- Joins a vertical axis to the carriage of a horizontal beam on a dispensing machine.
- Datum: x = 0 on the vertical axis's centre line, y = 0 on its flat back, z = 0 on top of the carriage; y points to the rear.
- Carriage: two lands 10 mm wide, centred on y = 15 and 81, with M5 threads at x = ±35.
- Vertical axis: 88 mm wide, with M5 threads in its back at x = ±24, z = 28 and 76.
- A cable arm is fastened to the rear with two M4 screws at x = ±8, z = 56.
- Load: 12 kg acts 119 mm ahead of y = 0, and lifting peaks at 290 N there.
- Free room: to y = 95 behind and z = 130 above. A cover strip lies 3 mm below z = 0.
- 120 a year.

Two flat faces at right angles call for an angle section. I saw 88 mm from extruded 6063-T6 angle, 90 × 90 × 10 mm. The length matches the axis's width, and the lower leg covers both carriage lands. Milling it from a block would turn most of the metal into chips.

The thickness follows from the forward load. At the peak, 290 N × 0.119 m = 35 N m bends the upright leg. Its section modulus is 88 × 10² / 6 = 1,467 mm³, so the stress is about 24 MPa. Stiffness matters more: the steady 14 N m tilts the axis by about 0.001 rad, which lowers the load by about 0.1 mm.

Eight 5.5 mm holes take the M5 screws, four in each leg. The front pair in the lower leg leaves only 0.75 mm between screw head and upright leg, so the holes are drilled in a jig. The cable arm's two M4 threads are cut through the full 10 mm.

CAD program (CadQuery, mm):

```python
"""Saddle."""

import cadquery as cq


def both(offset, middle=0):
    return (middle - offset, middle + offset)


def grid(first, second):
    return [(a, b) for a in first for b in second]


def shifted(points, by):
    return [(a + by[0], b + by[1]) for a, b in points]


CLEAR = {3: 3.4, 4: 4.5, 5: 5.5, 6: 6.6, 8: 8.5}
MODULE_W = 88
WING_Y = both(33)
WING_TOP = 70
BRIDGE_Y = 622
BEAM_Z = 782
WING_HOLES = both(35)
SADDLE_LEG, SADDLE_T, SADDLE_HOLES = 90, 10, grid(both(24), (28, 76))
SADDLE_Z = BEAM_Z + WING_TOP
ARM_Z = 928
ARM_HOLES = grid(both(8), [20])
Z_BASE_Y = 574


def angle(width, height, t, length):
    """An angle section along x, with legs along y and z."""
    return (
        cq.Workplane("YZ")
        .polyline([(0, 0), (width, 0), (width, t), (t, t), (t, height), (0, height)])
        .close()
        .extrude(length / 2, both=True)
    )


wing_holes = (
    cq.Workplane("XY")
    .pushPoints(shifted(grid(WING_HOLES, WING_Y), (0, BRIDGE_Y - Z_BASE_Y)))
    .circle(CLEAR[5] / 2)
    .extrude(SADDLE_T)
)
saddle_holes = cq.Workplane("XZ").pushPoints(SADDLE_HOLES).circle(CLEAR[5] / 2).extrude(-SADDLE_T)
arm_holes = (
    cq.Workplane("XZ")
    .pushPoints([(x, ARM_Z - SADDLE_Z - z) for x, z in ARM_HOLES])
    .circle(4 / 2)
    .extrude(-SADDLE_T)
)

result = (
    angle(SADDLE_LEG, SADDLE_LEG, SADDLE_T, MODULE_W)
    .cut(wing_holes)
    .cut(saddle_holes)
    .cut(arm_holes)
)
```
